An air cylinder moves a carriage through this part. Its rod carries a 16 mm collar between two 26 mm flanges that stand 10.5 mm apart, and the part sits between them. The flanges' edges have a 0.5 mm chamfer towards the part.

From the rod's axis, looking along the thrust: the carriage plate, 5 mm stainless, lies 15 to 20 mm above. Its edge faces the cylinder from 30 mm right to 12 mm left of the axis, and steps 14 mm towards the cylinder at the right end. The table is 41 mm below.

The guide and the cylinder are never quite parallel, so the rod needs at least 1.5 mm of freedom to each side, but almost none up and down, because this part also holds the cylinder level. Forces are 754 N pushing and 633 N pulling, at every cycle, five machines a year.

Freedom one way and guidance the other means a slot, not a round hole. Around the 16 mm collar I cut it 20.5 mm wide and 16.5 mm high: 2.25 mm of float to each side at mid-height, 2 mm where the collar rests on the lower edge, and 0.25 mm up and down.

The 10 mm thickness leaves 0.5 mm of play between the flanges, so the rod can also tilt slightly. Each flange bears on about 210 mm², which is less than 4 MPa.

The part is 50 mm wide at the top, flush with the plate's upper face, and fits into the step of its edge for welding. The plate's edge holds 42 mm of that width. At the plate's underside the thrust bends the part with 754 × 15 = 11.3 N·m, or 16 MPa over 42 × 10 mm. Below the slot 9.75 mm of metal remain, and the lower corners are cut away or rounded.

The weak spot is the weld, which has only the plate's 5 mm of depth. There the thrust bends with 754 × 17.5 = 13.2 N·m, or 75 MPa over 42 × 5 mm, and the pull with 63 MPa the other way. A bead along the top alone could tear when the cylinder pulls, and a normal fillet below has no room, because the flange comes within 1.75 mm of the plate. So the weld must go right through the 5 mm and stand out no more than 1 mm below, which leaves the flange 0.75 mm. For that I bevel this part's upper edge on the plate's side, 4.5 mm at 45°. The 0.5 mm of plain face left against the plate is thin enough to melt through. The plate's own edge stays square, because it lies in the step, where a grinder hardly reaches. Even then a swing of about 140 MPa at every cycle can crack it after a few hundred thousand cycles, so it must be inspected for cracks every 50,000.

It is stainless 304, to weld to the plate without paint, and laser cut in one pass, slot included. Only the bevel is ground afterwards.

The part in FreeCAD (millimetres):

```python
"""Drive lug. The origin is on the rod's axis, in the face towards the cylinder; x points left as seen along the thrust, y up and z along the thrust."""

import FreeCAD as App
import Part
from FreeCAD import Vector

LUG_T = 10
LUG_OUTLINE = [(-30, 20), (-30, 0, 5), (-14, -18, 5), (20, -18, 12), (20, 20, 4)]
FLOAT_D = 16
FLOAT_PLAY = 0.5
FLOAT_SIDE = 2
WELD_BEVEL = 4.5  # lets the weld go right through the plate's 5


def prism(points, way):
    """A closed outline through points, extruded by the vector way."""
    return Part.Face(Part.makePolygon(points + points[:1])).extrude(way)


lug = prism([Vector(c[0], c[1], 0) for c in LUG_OUTLINE], Vector(0, 0, LUG_T))
for x, y, radius in (c for c in LUG_OUTLINE if len(c) > 2):
    middle = Vector(x, y, LUG_T / 2)
    corner = [e for e in lug.Edges if e.CenterOfMass.distanceToPoint(middle) < 0.01]
    lug = lug.makeFillet(radius, corner)

r = (FLOAT_D + FLOAT_PLAY) / 2
slot = Part.Wire([
    Part.LineSegment(Vector(-FLOAT_SIDE, -r, 0), Vector(FLOAT_SIDE, -r, 0)).toShape(),
    Part.Arc(Vector(FLOAT_SIDE, -r, 0), Vector(FLOAT_SIDE + r, 0, 0), Vector(FLOAT_SIDE, r, 0)).toShape(),
    Part.LineSegment(Vector(FLOAT_SIDE, r, 0), Vector(-FLOAT_SIDE, r, 0)).toShape(),
    Part.Arc(Vector(-FLOAT_SIDE, r, 0), Vector(-FLOAT_SIDE - r, 0, 0), Vector(-FLOAT_SIDE, -r, 0)).toShape(),
])
lug = lug.cut(Part.Face(slot).extrude(Vector(0, 0, LUG_T)))

top = LUG_OUTLINE[0][1]
# The bevel runs right across; the 8 beyond the plate stay open. The cutting prism stands out past the part all round
lug = lug.cut(prism([
    Vector(-40, top - 2 * WELD_BEVEL, LUG_T + WELD_BEVEL),
    Vector(-40, top + WELD_BEVEL, LUG_T + WELD_BEVEL),
    Vector(-40, top + WELD_BEVEL, LUG_T - 2 * WELD_BEVEL),
], Vector(80, 0, 0)))

result = lug
Part.show(result)
```
